A robot arm's shoulder motor hangs from this piece in a window of the shoulder's side wall, and the piece must let the motor shift 2 mm either way along its belt to set the tension. Taking the motor's axis as datum, the motor is 60 mm square, weighs 1.2 kg and has a 50 mm pilot with four M5 threads on a 70 mm circle; the window measures 68 mm along the belt and 64 mm across, with M4 threads in the wall 20 mm to each side along the belt and 37 mm to each side across it. An M3 jack screw pushes along the belt, 3.3 mm above the wall's face, from a block that starts 34 mm from the axis. Peak drive torque adds 84 N of belt pull, the place is dry and covered, and the yearly need is 200.

All the features are holes through one flat piece, so it is laser cut from 4 mm 6061 sheet and tumbled.

It measures 62 x 84 mm. The 84 mm bridges the 64 mm window with 10 mm of bearing on each side. The 62 mm leaves 3 mm to the jack screw's block, more than the 2 mm of travel. At 4 mm thick, the edge stands high enough to meet the jack screw's centre at 3.3 mm.

The four slots are 4.5 mm wide with 4 mm between end centres, which gives the ±2 mm. They run along the belt, so the plate slides without the screws coming out. Washers spread the screw heads over them.

The centre hole is 50.3 mm for the pilot. The M5 holes keep 3.5 mm to the nearest edge.

CAD program (FreeCAD, mm):

```python
"""Motor plate 60."""

import math
import FreeCAD as App
import Part
from FreeCAD import Vector


def polar(r, angle):
    return r * math.cos(math.radians(angle)), r * math.sin(math.radians(angle))


def ring(d, count, start=0):
    return [polar(d / 2, start + 360 * k / count) for k in range(count)]


def both(*points):
    """The points and their images across X."""
    return [(x, side * y) for x, y in points for side in (1, -1)]


SCREW = {2.5: (0.45, 2.9, 5, 4.5, 2), 3: (0.5, 3.4, 6, 5.5, 2.5), 4: (0.7, 4.5, 7.5, 7, 3), 5: (0.8, 5.5, 10, 8.5, 4), 6: (1, 6.6, 11, 10, 5), 8: (1.25, 9, 15, 13, 6)}
FRAME = {40: dict(corner=54, pilot=30, pcd=46, m=4, plate=(50, 62), slots=both((-6, 26), (14, 26))), 60: dict(corner=80, pilot=50, pcd=70, m=5, plate=(62, 84), slots=both((-20, 37), (20, 37)))}
PLATE_T = 4
SLOT_TRAVEL = 4


def field(x0, x1, y0, y1, z0, z1, r):
    """A rectangle with round corners."""
    box = Part.makeBox(x1 - x0, y1 - y0, z1 - z0, Vector(x0, y0, z0))
    corners = [e for e in box.Edges if e.BoundBox.ZLength > (z1 - z0) / 2]
    return box.makeFillet(r, corners)


def slots(points, z0, z1, width, travel=SLOT_TRAVEL):
    a, r = travel / 2, width / 2
    outline = Part.Wire([
        Part.LineSegment(Vector(-a, -r, z0), Vector(a, -r, z0)).toShape(),
        Part.Arc(Vector(a, -r, z0), Vector(a + r, 0, z0), Vector(a, r, z0)).toShape(),
        Part.LineSegment(Vector(a, r, z0), Vector(-a, r, z0)).toShape(),
        Part.Arc(Vector(-a, r, z0), Vector(-a - r, 0, z0), Vector(-a, -r, z0)).toShape(),
    ])
    slot = Part.Face(outline).extrude(Vector(0, 0, z1 - z0))
    return [slot.translated(Vector(x, y, 0)) for x, y in points]


def drill(points, z0, z1, d):
    return [Part.makeCylinder(d / 2, z1 - z0, Vector(x, y, z0)) for x, y in points]


def clear(points, z0, z1, m):
    """Clearance holes."""
    return drill(points, z0, z1, SCREW[m][1])


frame = 60

f = FRAME[frame]
length, width = f["plate"]
plate = field(-length / 2, length / 2, -width / 2, width / 2, 0, PLATE_T, 6)
plate = plate.cut(
    drill([(0, 0)], 0, PLATE_T, f["pilot"] + 0.3)
    + clear(ring(f["pcd"], 4, 45), 0, PLATE_T, f["m"])
    + slots(f["slots"], 0, PLATE_T, SCREW[4][1])
)

result = plate
Part.show(result)
```
